The tube bed is the lift-off upper half of a roller pump head. Six 2 mm tubes are squeezed between it and the rollers. The datum is the shaft's axis at mid-head: x across, y along the shaft, z up.

- Rollers sweep a radius of 9.8 mm, three to a turn, and the gap must be 0.7 mm.
- Tubes lie 3.8 mm apart in y and enter level at z = 1.8. Bend them no tighter than 4 mm. Their collars, at x = ±12 to ±14, reach up to z = 5.3 and need holding down.
- The lower body offers two round shoulders, radius 10.5, from y = -22.5 to -14.5, between 30° and 54° above level.
- A 2 mm hinge pin crosses at y = 17.5, z = 11.5, between ears 16 mm apart; the floor there is at z = 8.3.
- A spring clip, 23.2 mm wide inside, presses at y = -17 with 60 N when the surface is at z = 14.

The tubes push up with 60 N. It must come off by hand. 400 a year.

Gap and rollers give a track radius of 10.5 mm, the same as the body's shoulders. The track's bore therefore runs on into a lug that seats on them, and one cut makes both seat and track. The track covers 130°, since rollers 120° apart must overlap. Rounded mouths let the tubes out level, and rebates at the sides hold the collars down.

Only 2.2 mm is free under the hinge pin, and plastic that thin would creep under a steady load and let the gap grow, so I use aluminium 6061. The part is milled and anodised.

At the hinge, two knuckles are cut open into hooks with a slot at 45°. Shut, they can't leave the pin; tilted 45°, the bed draws off.

The lug is 21.6 mm wide to fit inside the clip. Its top slopes 10° to each side of a 4 mm flat, so the clip bears in the middle and can bend as a spring. A 4 mm radius on the nose lets the clip ride up. A ridge on top and four flutes in the sides give fingers a hold.

CAD program (build123d, mm):

```python
"""Tube bed."""

import math
from build123d import *

HANGING = (Align.CENTER, Align.CENTER, Align.MAX)
TUBE_BEND = 4
CHAMBER_R = 10.5
TRACK = 65  # degrees to each side of the top: one roller shuts the tubes 10 degrees before the other lets go
TUBE_LIE = 0.85  # a tube's middle from the track, against which the rollers flatten it
MOUTH_R = TUBE_BEND - TUBE_LIE
HEAD_W = 31
HEAD_L = 29
MOTOR_WALL = 8
BODY_FACE = -HEAD_L / 2 - MOTOR_WALL
RUN_PLAY = 0.2
BED_L, BED_TOP, BED_CHAMFER, RIDGE_L, RIDGE_TOP = HEAD_L - RUN_PLAY, 14, 1.8, 4.5, 16.5
FLUTE_Y, FLUTE_R, FLUTE_DEPTH, REBATE_X, REBATE_Z = 7.5, 3, 2, 11.8, 5.5
LUG_W, LUG_END, LUG_FLAT, LUG_SLOPE, NOSE_Y, NOSE_R = 21.6, BODY_FACE + 0.3, 4, 10, -18.8, 4
HINGE_Y = 17.5
HINGE_Z = 11.5
HINGE_BORE = 2.05
HOOK_SLANT, HOOK_L, HOOK_BACK = 45, 2.2, 2.8  # the knuckles are open hooks: shut, the bed can't leave its pin; tilted by the slant, it draws off
EAR_GAP = 16
KNUCKLE_GAP = 9
KNUCKLE_BOTTOM = HINGE_Z - HOOK_BACK
KNUCKLE_END = 21.2
LEAD_IN = 0.3


def across_shaft(y):
    """The sketch plane square to the pump's shaft at y: x to the right, z up, facing -y."""
    return Plane.XZ.offset(-y)


FLUTES = [(i * (HEAD_W / 2 - FLUTE_DEPTH + FLUTE_R), j * FLUTE_Y) for i in (-1, 1) for j in (-1, 1)]


def bed_section(top=BED_TOP):
    """The tube bed seen along the shaft: the track, rounded off into a mouth at each end. A higher top adds the grip ridge."""
    eaves, crown = BED_TOP - BED_CHAMFER, HEAD_W / 2 - BED_CHAMFER - top + BED_TOP
    with BuildSketch() as section:
        with BuildLine():
            track = CenterArc((0, 0), CHAMBER_R, 90 - TRACK, 2 * TRACK)
            left, right = JernArc(track @ 1, track % 1, MOUTH_R, -TRACK) @ 1, JernArc(track @ 0, -(track % 0), MOUTH_R, TRACK) @ 1
            Polyline(right, (HEAD_W / 2, right.Y), (HEAD_W / 2, eaves), (crown, top), (-crown, top), (-HEAD_W / 2, eaves), (-HEAD_W / 2, left.Y), left)
        make_face()
    return section.sketch


def lug_section():
    """Gabled, so that the clip bears in its middle and bends as a spring."""
    eaves = BED_TOP - (LUG_W - LUG_FLAT) / 2 * math.tan(math.radians(LUG_SLOPE))
    half = [(LUG_W / 2, REBATE_Z), (LUG_W / 2, eaves), (LUG_FLAT / 2, BED_TOP)]
    with BuildSketch() as section:
        Polygon(*half, *[(-x, z) for x, z in half[::-1]], align=None)
    return section.sketch


def knuckle_section():
    with BuildSketch() as section:
        with Locations((0, KNUCKLE_BOTTOM)):
            Rectangle(EAR_GAP - RUN_PLAY, BED_TOP - KNUCKLE_BOTTOM, align=(Align.CENTER, Align.MIN))
    return section.sketch


def hook_opening():
    """What is cut from a knuckle, about the hinge with the slot along +y: the slot, its lead-in, and all beyond the hook's tip and back."""
    half, far = HINGE_BORE / 2, 2 * HOOK_BACK
    with BuildSketch() as opening:
        Polygon((half, 0), (half, HOOK_L - LEAD_IN), (half + LEAD_IN, HOOK_L), (HOOK_BACK, HOOK_L), (HOOK_BACK, -HOOK_L), (far, -HOOK_L), (far, far),
                (-HOOK_BACK, far), (-HOOK_BACK, HOOK_L), (-half - LEAD_IN, HOOK_L), (-half, HOOK_L - LEAD_IN), (-half, 0), align=None)
    return opening.sketch


with BuildPart() as bed:
    with BuildSketch(across_shaft(0)):
        add(lug_section())
        Circle(CHAMBER_R, mode=Mode.SUBTRACT)
    extrude(amount=-LUG_END)
    with BuildSketch(Plane.YZ):  # the nose, up which the clip draws the bed down and snaps past centre
        with Locations((NOSE_Y, BED_TOP - NOSE_R)):
            Rectangle(NOSE_R, NOSE_R, align=(Align.MAX, Align.MIN))
            Circle(NOSE_R, mode=Mode.SUBTRACT)
    extrude(amount=LUG_W / 2, both=True, mode=Mode.SUBTRACT)
    for section, length in ((bed_section(), BED_L), (bed_section(RIDGE_TOP), RIDGE_L)):
        with BuildSketch(across_shaft(0)):
            add(section)
        extrude(amount=length / 2, both=True)
    with BuildSketch(across_shaft(KNUCKLE_END)):
        add(knuckle_section())
        Rectangle(KNUCKLE_GAP, 2 * BED_TOP, mode=Mode.SUBTRACT)
        Circle(CHAMBER_R, mode=Mode.SUBTRACT)
    extrude(amount=KNUCKLE_END - BED_L / 2)
    with BuildSketch(Plane.YZ):  # opens the knuckles into hooks
        with Locations(Location((HINGE_Y, HINGE_Z), -HOOK_SLANT)):
            add(hook_opening())
    extrude(amount=EAR_GAP / 2, both=True, mode=Mode.SUBTRACT)
    with Locations(*[(side * HEAD_W / 2, 0, REBATE_Z) for side in (-1, 1)]):  # these rebates shut the collars in
        Box(HEAD_W - 2 * REBATE_X, HEAD_L, REBATE_Z, align=HANGING, mode=Mode.SUBTRACT)
    with Locations(*FLUTES):  # finger holds
        Hole(FLUTE_R)
    with Locations(Plane((0, HINGE_Y, HINGE_Z), z_dir=(1, 0, 0))):
        Hole(HINGE_BORE / 2)

result = bed.part
```
